Design the planet carrier of a gearbox's fast stage; 3,000 are needed a year. It collects the drive of three planets and passes it to the next stage's sun gear.

Datum is the rear face of the thrust ring in front of the carrier, positive towards the motor. The planets turn on three hardened pins, 10 mm thick and 30 mm long, evenly spaced on a 20.5 mm radius. Planets run from 12.8 to 30.8 mm, with 1 mm washers before them; another thrust ring follows at 31 mm. Around everything lies a ring gear, 66.4 mm across its tooth tips.

The next sun comes in from the front. It has eight teeth of module 1.5, shift +0.45, cut down to 14.04 mm across where it enters the carrier. Peak torque is 14 Nm at up to 444 rpm, or 228 N on each pin at the planet's middle. The carrier has no bearing of its own and runs in grease.

The pins stand out from one side only, so their seats decide the part. Each pin takes 228 N at 10.2 mm from the carrier's face, a moment of 2.3 Nm. I make the disc 11.4 mm thick, nearly all the room before the washers, and press the pins into 9.96 mm holes. The holes are reamed in one setting, because their spacing decides how evenly the planets share the load.

A 60 mm outside leaves 4.5 mm of steel beyond the pins and 3.2 mm to the ring's teeth. The material is 42CrMo4, turned from bar.

The sun's own cut-down teeth serve as its spline, so the bore is broached with eight matching gaps, 14 mm across. A pilot bore of 11 mm clears the sun's root fillets. With all eight teeth bearing, 14 Nm gives about 17 MPa on the flanks. The press on 14 mm holds the sun in line.

The part in CadQuery (millimetres):

```python
"""Input carrier. z = 0 is its front face, 0.2 mm behind the brief's datum; +z points to the motor."""

from math import acos, cos, degrees, pi, radians, sin, tan
import cadquery as cq

PRESS = 0.04
LEAD = 0.5
PRESSURE_ANGLE, BACKLASH = 20, 0.08
SUN = (8, 1.5, 0.45, 16)
ORBIT_R = 20.5
PLANETS = 3
PIN = (10, 30)
PIN_SEAT_D = PIN[0] - PRESS
CARRIER_D = 60
INPUT_CARRIER_T = 11.4
SPLINE_D, SPLINE_PILOT_D = 14, 11  # the output sun's teeth, cut down, are its spline; the pilot clears their hobbed root fillets


def polar(r, angle):
    return r * cos(radians(angle)), r * sin(radians(angle))


def spaced(count, first=0):
    return [first + 360 * k / count for k in range(count)]


PIN_POINTS = [polar(ORBIT_R, a) for a in spaced(PLANETS)]


def root_diameter(gear):
    teeth, module, shift, _ = gear
    return module * (teeth + 2 * shift - 2.5)


def flank(gear, low_d, high_d, thinner):
    """One flank as (radius, degrees from the tooth's middle); radial under the base circle."""
    teeth, module, shift, _ = gear
    alpha = radians(PRESSURE_ANGLE)
    base = module * teeth / 2 * cos(alpha)
    half = (pi / 2 + 2 * shift * tan(alpha) - thinner / module) / teeth + tan(alpha) - alpha
    start = max(low_d / 2, base)
    radii = [start + (high_d / 2 - start) * (k / 6) ** 1.5 for k in range(7)]
    return [(r, degrees(half - tan(acos(base / r)) + acos(base / r))) for r in radii]


def toothed(gear, low_d, high_d, thinner, first=0):
    """An outline with a tooth at the first angle: a wheel, or the hollow of an internal gear or spline."""
    side, step = flank(gear, low_d, high_d, thinner), 360 / gear[0]
    (foot_r, foot), (_, crest) = side[0], side[-1]
    outline = cq.Workplane("XY").moveTo(*polar(low_d / 2, first - foot))
    for a in spaced(gear[0], first):
        if foot_r > low_d / 2 + 1e-6:
            outline = outline.lineTo(*polar(foot_r, a - foot))
        outline = (
            outline.spline([polar(r, a - w) for r, w in side[1:]], includeCurrent=True)
            .threePointArc(polar(high_d / 2, a), polar(high_d / 2, a + crest))
            .spline([polar(r, a + w) for r, w in side[-2::-1]], includeCurrent=True)
        )
        if foot_r > low_d / 2 + 1e-6:
            outline = outline.lineTo(*polar(low_d / 2, a + foot))
        outline = outline.threePointArc(polar(low_d / 2, a + step / 2), polar(low_d / 2, a + step - foot))
    return outline.close()


SPLINE_TEETH = (SUN, root_diameter(SUN) + 0.05, SPLINE_D, BACKLASH - 0.03)
SUN_TURN = 180 / SUN[0]  # a gap of each sun faces its first planet

spline = toothed(*SPLINE_TEETH, first=SUN_TURN).extrude(INPUT_CARRIER_T)
carrier = (
    cq.Workplane("XY")
    .circle(CARRIER_D / 2)
    .circle(SPLINE_PILOT_D / 2)
    .extrude(INPUT_CARRIER_T)
    .edges("%CIRCLE")
    .chamfer(LEAD)
    .cut(spline)
    .faces(">Z")
    .workplane(origin=(0, 0, INPUT_CARRIER_T))
    .pushPoints(PIN_POINTS)
    .cskHole(PIN_SEAT_D, PIN[0] + 2 * LEAD, 90)
)

result = carrier
```
